A small camera in a robot's chin looks down at the table, and this clamp keeps it seated. Taking the midpoint between two screw bosses as datum, the bosses stand 11 mm to each side, face straight back and take 2.2 mm screws; the camera's 8 mm square foam pad, 1 mm thick and to be squeezed to 0.7 mm, then has the middle of its back 5.4 mm ahead and 3.7 mm below, on a plane that rises 27° toward the front. The clamp can only be brought in from behind, along the screws; it carries no load but the foam's, indoors, and 20,000 are needed a year.

The screws pull forward, but the camera has to be pushed down into its seat. Two wedges turn one motion into the other.

They reach 9 mm ahead of the plate, and their undersides are cut to the 27° plane of the squeezed pad. As the screws draw the plate up to its bosses, the wedges slide over the foam and press it down. The plate's seat on the bosses sets the final squeeze, so the fitter cannot overtighten it onto the camera.

The wedges are 1.4 mm thick at their tips and stand 2.4 mm each side of the middle, so both bear on the 8 mm pad. They span its full length.

The plate is 1.8 mm thick and 5.6 mm high at the screws, and widens to a 10 mm square behind the wedges to carry their roots. It is moulded in ABS, with the wedges drawn along the screw direction.

The model, in FreeCAD:

```python
"""Camera clamp."""

import math
import FreeCAD as App
import Part
from FreeCAD import Vector

DRAFT = 0.6  # degrees on ribs, bosses and wells
HEAD_Z = 236
HEAD_H = 152
CHEEK_LEAN = 0.25
FACE_X, FACE_Z, FACE_TILT = -50, 247, 18
GLASS_H = 129
RIM = 1.9
CHIN_X = -58.5
CAMERA_T = 3.2
CHIN_SEAT = 3
BEZEL_FLOOR = 1
CAMERA_PAD_T = 1
CLAMP_X, CLAMP_Y, CLAMP_Z, CLAMP_T, WEDGE_L = -49.5, 11, 188, 1.8, 9
SMALL = (2.2, 1.7, 2.4, 4.6)
SQUEEZE = 0.7  # foam is fitted at this share of its thickness
SIDES = (-1, 1)  # left, right


def sin(degrees):
    return math.sin(math.radians(degrees))


def cos(degrees):
    return math.cos(math.radians(degrees))


def tan(degrees):
    return math.tan(math.radians(degrees))


def frame(origin, x_dir, z_dir):
    """A placement with these x and z directions."""
    return App.Placement(origin, App.Rotation(x_dir, z_dir.cross(x_dir), z_dir, "ZXY"))


def along_x(x, y, z, way=1):
    """A place whose z points backward (way 1) or forward (-1), and whose y points up."""
    return frame(Vector(x, y, z), Vector(0, way, 0), Vector(way, 0, 0))


FACE = frame(Vector(FACE_X, 0, FACE_Z), Vector(0, 1, 0), Vector(cos(FACE_TILT), 0, -sin(FACE_TILT)))


def on_face(u, v, depth):
    return FACE.multVec(Vector(u, v, depth))


def cheek(t):
    """How far the head is drawn in, from the seam (0) to the face (1)."""
    return CHEEK_LEAN * t + (1 - CHEEK_LEAN) * t * t


def brow(t, way):
    """The head's middle line, over the top (way 1) or under the chin (-1)."""
    edge, seam = on_face(0, way * (GLASS_H / 2 + RIM), 0), HEAD_Z + way * HEAD_H / 2
    return Vector(edge.x * t, 0, seam + (edge.z - seam) * cheek(t))


def rib(width, thick, length):
    """A drafted rib or block that has these sizes on z = 0; its root lies below."""
    grow = 2 * length * tan(DRAFT)
    x, y = width / 2, thick / 2
    root_x, root_y = (width + grow) / 2, (thick + grow) / 2
    # makeWedge tapers along y, so the blade is stood up afterwards
    blade = Part.makeWedge(-root_x, -length, -root_y, -y, -x, root_x, 0, root_y, y, x)
    return blade.rotated(Vector(0, 0, 0), Vector(1, 0, 0), 90)


CHIN_T = CHIN_X / brow(1, -1).x
CHIN_SLOPE = (brow(CHIN_T - 0.01, -1) - brow(CHIN_T + 0.01, -1)).normalize()
CHIN = frame(brow(CHIN_T, -1), Vector(0, 1, 0), Vector(-CHIN_SLOPE.z, 0, CHIN_SLOPE.x))  # z runs inward along the camera
CHIN_EYE = CHIN * App.Placement(Vector(0, 0, CHIN_SEAT + BEZEL_FLOOR), App.Rotation())
CAMERA_CLAMP = along_x(CLAMP_X, 0, CLAMP_Z)

back = CAMERA_CLAMP.inverse() * CHIN_EYE * App.Placement(Vector(0, 0, CAMERA_T + CAMERA_PAD_T * SQUEEZE), App.Rotation())
camera_side = Part.makeBox(40, 40, 20, Vector(-20, -20, -20)).transformed(back.toMatrix())

wedges = []
for side in SIDES:  # two wedges press the pad on the camera's back
    place = App.Placement(Vector(side * 2.4, -2.5, -WEDGE_L), App.Rotation(Vector(1, 0, 0), 180))
    wedges.append(rib(1.4, 9, WEDGE_L).transformed(place.toMatrix()).cut(camera_side))

r = 5.6 / 2
slot = Part.Wire([
    Part.LineSegment(Vector(-CLAMP_Y, -r, 0), Vector(CLAMP_Y, -r, 0)).toShape(),
    Part.Arc(Vector(CLAMP_Y, -r, 0), Vector(CLAMP_Y + r, 0, 0), Vector(CLAMP_Y, r, 0)).toShape(),
    Part.LineSegment(Vector(CLAMP_Y, r, 0), Vector(-CLAMP_Y, r, 0)).toShape(),
    Part.Arc(Vector(-CLAMP_Y, r, 0), Vector(-CLAMP_Y - r, 0, 0), Vector(-CLAMP_Y, -r, 0)).toShape(),
])
plate = Part.Face(slot).extrude(Vector(0, 0, CLAMP_T))

pad = Part.makeBox(10, 10, CLAMP_T, Vector(-5, -7.5, 0))
pad = pad.makeFillet(1, [e for e in pad.Edges if abs(e.CenterOfMass.z - CLAMP_T / 2) < 0.01])
plate = plate.fuse(pad).removeSplitter()

for side in SIDES:
    plate = plate.cut(Part.makeCylinder(SMALL[2] / 2, CLAMP_T + 2, Vector(side * CLAMP_Y, 0, -1)))

clamp = plate.multiFuse(wedges).removeSplitter()

result = clamp
Part.show(result)
```
